Every suspension arm of a small robot vehicle turns on a bolted sleeve. The part wanted here sits in the arm and holds the two bearing bushes.
- Bushes: self-lubricating sintered bronze, 12 mm bore, 14 mm outside, pressed in from both ends, each reaching 11 mm in. Their flanges are 20 mm across and 1 mm thick.
- A 1 mm thrust washer lies outside each flange on some arms.
- The fork is 43.7 mm wide inside once its bolt is tight. Total end play with washers: 0.2 mm.
- The steel arm has a 22 mm hole for the part, which must stay fixed in it for good.
- Radial load 1.5 kN, swinging through 15 degrees.
- Wet and gritty surroundings.
- 800 a year.

The length follows from the stack: 43.7 − 2 flanges − 2 washers − 0.2 = 39.5 mm.

It is turned from S235, because it is welded into a steel arm. The 21.8 mm outside slips into the 22 mm hole, and the bore, once reamed to 14 mm, leaves a wall of 3.9 mm. Welding still distorts the bore, so it is reamed afterwards; the bushes then sit round and in line. A bore turned to its full 14 mm before welding would leave the reamer nothing to cut. It is therefore turned to 13.7 mm, with its mouths 14.6 mm wide, and reamed to 14 H7 in the arm.

One bore runs right through, so a single reamer pass serves both seats. The bushes carry 1500 N / (2 × 11 × 12 mm²) = 5.7 MPa, a light load for self-lubricating bronze at this slow swing.

Chamfers of 0.3 mm outside, at both ends, lead the tube into its arm. Those inside are turned 0.45 mm wide, so that 0.3 mm is left after reaming to lead the bushes in.

CAD program (build123d, mm):

```python
"""Short pivot tube."""

from functools import cache
from build123d import *

PLAY, LEAD_IN = 0.2, 0.3  # end play of a pivot with thrust washers; chamfer of every sleeve
FORK_PLAY = 0.3  # every fork is so much wider than the sleeve, eye or lug that goes into it, until its bolt draws it shut
ARM_H = 40
PIVOT_TUBE_D = 21.8
REAM = 0.3  # left across the tube's bore for the reamer, which follows the welding
BUSH, THRUST = (12, 14, 12, 20, 1), (12.1, 18, 1)  # bush: bore, outside, length, flange and its thickness; thrust washer
BUSH_D, LONG_SPAN, SHORT_SPAN = BUSH[1], 44, ARM_H  # inside the forks of the arms' pivots and of the kingpins
PIVOT_BOSS, KNUCKLE_H = (span - FORK_PLAY - 2 * (BUSH[4] + THRUST[2]) - PLAY for span in (LONG_SPAN, SHORT_SPAN))


def ring(d, bore, length, ream=0):
    """A turned sleeve about its middle, with both ends chamfered inside and out. Its bore is so much narrower where a reamer follows."""
    with BuildPart() as sleeve:
        Cylinder(d / 2, length)
        Hole((bore - ream) / 2)
        for r, lead_in in ((d / 2, LEAD_IN), ((bore - ream) / 2, LEAD_IN + ream / 2)):  # the reamer leaves LEAD_IN of the inner ones
            chamfer(sleeve.edges().filter_by(GeomType.CIRCLE).filter_by(lambda e: abs(e.radius - r) < 0.01), lead_in)
    return sleeve.part


@cache
def make_short_pivot_tube():
    """As turned; its bore is reamed to BUSH_D, H7, in the welded arm."""
    return ring(PIVOT_TUBE_D, BUSH_D, PIVOT_BOSS, REAM)


result = make_short_pivot_tube()
```
